The side covers of a driverless truck are screwed only at the rear, so hooks inside the front part of each cover must hold it against the fixed front panel. Cover and panel are both 4 mm ABS; the cover lies over the panel's face on a 1,400 mm radius, the panel's vertical edge is 200 mm from the truck's centre line, and the cover slides on sideways towards that line. A person may pull at the cover with 100 N per hook, a battery stands 35 mm behind the panel, and left and right covers together need 1,200 hooks a year.

Since the cover arrives sideways, a fixed finger can slip behind the panel's edge with no screw or spring.

The hook is routed from 12 mm ABS sheet, the covers' own material, so one adhesive suits both faces. Its foot is 55 mm long and is cut to the 1,400 mm curve, which gives a full glue face of about 660 mm² and leaves no mark outside.

The finger reaches 14 mm behind the panel and lies 0.3 mm off its inner face at the edge. Its tip slopes away by 2 mm, to find its way in. The step stops 5 mm short of the panel's edge, so the cover's position is set by its screws and not by the hook.

At the step the finger is 8.5 mm deep. Even with 100 N at the very tip, 19 mm out, it bends with 13 MPa. A 3 mm radius eases that corner. The shape is flat, so turning it over gives the hook for the other side.

The model, in CadQuery:

```python
"""Cover hook."""

import math
import cadquery as cq

COVER_T = 4
NOSE_Y, BOW_R = -451, 1400
LAP_X = 200
PLATE_T = 12

BOW_Y = NOSE_Y + BOW_R


def bow(x, out=0):
    return x, BOW_Y - math.sqrt((BOW_R + out) ** 2 - x * x)


y = bow(LAP_X, -COVER_T)[1] + 0.3
result = (
    cq.Workplane("XY")
    .workplane(offset=-PLATE_T / 2)
    .moveTo(*bow(LAP_X + 5))
    .threePointArc(bow(LAP_X + 32.5), bow(LAP_X + 60))
    .lineTo(LAP_X + 60, y + 13)
    .lineTo(LAP_X - 14, y + 7)
    .lineTo(LAP_X - 14, y + 2)
    .lineTo(LAP_X - 6, y)
    .lineTo(LAP_X + 5, y)
    .close()
    .extrude(PLATE_T)
    .edges("|Z")
    .edges(">>Y or >>Y[-2]")
    .fillet(2)
    .edges("|Z")
    .edges(cq.selectors.NearestToPointSelector((LAP_X + 5, y, 0)))
    .fillet(3)
)
```
